This is the body of a small brushless motor with its controller inside; 5,000 are needed a year. Measured from its rear end, it holds a bearing plate of 55.96 mm diameter from 41.5 mm and a stator of 56.96 mm from 61.5 mm, both entering from the front, and circuit boards of up to 53 mm behind them. Plate and stator each have a tab 3.7 mm wide, reaching 29.7 mm from the axis, that must set them to the same angle, 30° round the axis below the side connector. Covers close both ends, 97.5 mm apart, each with four M4 screws at ±19.5 mm across and ±26.5 mm up. Two M16 connectors, one on top and one on a side, sit 14 mm from the rear end; each needs an 18.2 mm hole with a flat 8.1 mm from its centre, a 4 mm panel, and room inside for a 22 mm flange. Keep within 72 mm square; wood dust outside.

Outline, bore, screw cores and groove can all run straight through, so an extruded length of 6063-T6 suits it, black anodised. The die gives an eight-sided outline 65 mm wide and high, a 54.5 mm bore, four 3.3 mm screw cores and a groove 4 mm wide, 30 mm from the axis, that takes both tabs. The cores are tapped 12 mm deep at each end.

The bore is turned from the front to 57 mm as far as the stator's seat, then to 56 mm as far as the plate's. The two steps are the stops. Round the stator the wall is 4 mm at the flats.

For the connectors, two inside flats are milled 28.5 mm from the axis, which leaves the 4 mm panel. They are 26 mm long, enough for the flange's edge at 25 mm. Their corners have a 5.5 mm radius: square ones would come within 0.75 mm of the upper cover threads, and these leave 1.5 mm.

The part in CadQuery (millimetres):

```python
"""Housing, standing on its rear end at z = 0: Z runs along the axis to the front, and the motor's top is toward +Y."""

import math
import cadquery as cq

PITCH = {2.5: 0.45, 3: 0.5, 4: 0.7, 5: 0.8}  # metric coarse threads
LEAD = 0.5
CAST_R = 0.5
MOTOR_W, TOP_FLAT, SIDE_FLAT, PROFILE_R = 65, 45, 23, 3
HOUSING_L = 97.5
CORNER_Y, CORNER_Z, CORNER_THREAD = 19.5, 26.5, 12  # cover screws, M4
PLUG_Z, PLUG_HOLE, PLUG_FLAT = 14, 18.2, 8.1  # panel cut-out of an M16 connector, IEC 61076-2-106
HOUSING_BORE, PLATE_SEAT, STATOR_D = 54.5, 56, 57
PLATE_Z, STACK_Z = 41.5, 61.5  # steps in the bore, from the housing's rear end
RELIEF_W, RELIEF_DEPTH = 1.5, 0.3
GROOVE_AT = 210
GROOVE_W = 4
GROOVE_R = 30
PAD_FLAT, PAD_W, PAD_L, PAD_R = 28.5, 33.5, 26, 5.5  # flats inside the wall, for the connector flanges
YOKE = 24.2


def groove(play=0):
    """The keyway in the housing's bore or, less its play, what runs in it."""
    length = GROOVE_R - YOKE - 1
    return (
        cq.Workplane("XY")
        .center(GROOVE_R - play - length / 2, 0)
        .rect(length, GROOVE_W - play)
        .extrude(HOUSING_L)
        .edges("|Z")
        .fillet(CAST_R)
        .rotate((0, 0, 0), (0, 0, 1), GROOVE_AT)
    )


PROFILE = [(sx * x, sy * y) for sx, sy in ((1, 1), (-1, 1), (-1, -1), (1, -1))
           for x, y in ((MOTOR_W / 2, SIDE_FLAT / 2), (TOP_FLAT / 2, MOTOR_W / 2))[::sx * sy]]
CORNERS = [(sx * CORNER_Y, sy * CORNER_Z) for sx, sy in ((1, 1), (-1, 1), (-1, -1), (1, -1))]
PLUG_ANGLES = (90, 180)
HOUSING_BORE_SECTION = [(0, HOUSING_L), (STATOR_D / 2 + LEAD, HOUSING_L), (STATOR_D / 2, HOUSING_L - LEAD), (STATOR_D / 2, STACK_Z),
                        (PLATE_SEAT / 2 + 0.15, STACK_Z), (PLATE_SEAT / 2, STACK_Z - 0.15), (PLATE_SEAT / 2, PLATE_Z), (0, PLATE_Z)]

housing = cq.Workplane("XY").polyline(PROFILE).close().extrude(HOUSING_L).edges("|Z").fillet(PROFILE_R)

housing = housing.cut(cq.Workplane("XY").circle(HOUSING_BORE / 2).extrude(HOUSING_L))
housing = housing.cut(groove())
housing = housing.cut(cq.Workplane("XY").pushPoints(CORNERS).circle((4 - PITCH[4]) / 2).extrude(HOUSING_L))
housing = housing.cut(
    cq.Workplane("XZ").polyline(HOUSING_BORE_SECTION).close().revolve(360, (0, 0, 0), (0, 1, 0))
)
housing = housing.cut(
    cq.Workplane("XY", origin=(0, 0, STACK_Z)).circle(STATOR_D / 2 + RELIEF_DEPTH).extrude(RELIEF_W)
)
for z in (0, HOUSING_L - CORNER_THREAD):
    housing = housing.cut(
        cq.Workplane("XY", origin=(0, 0, z)).pushPoints(CORNERS).circle(4 / 2).extrude(CORNER_THREAD)
    )

pad = (
    cq.Workplane("XY")
    .box(PAD_FLAT, PAD_W, PAD_L, centered=(False, True, False))
    .edges("|Z")
    .fillet(PAD_R)
)
half_flat = math.sqrt((PLUG_HOLE / 2) ** 2 - PLUG_FLAT ** 2)
plug = (
    cq.Workplane("YZ", origin=(0, 0, PLUG_Z))
    .moveTo(-half_flat, PLUG_FLAT)
    .threePointArc((0, -PLUG_HOLE / 2), (half_flat, PLUG_FLAT))
    .close()
    .extrude(MOTOR_W)
)
for angle in PLUG_ANGLES:
    housing = housing.cut(pad.rotate((0, 0, 0), (0, 0, 1), angle))
    housing = housing.cut(plug.rotate((0, 0, 0), (0, 0, 1), angle))

result = housing
```
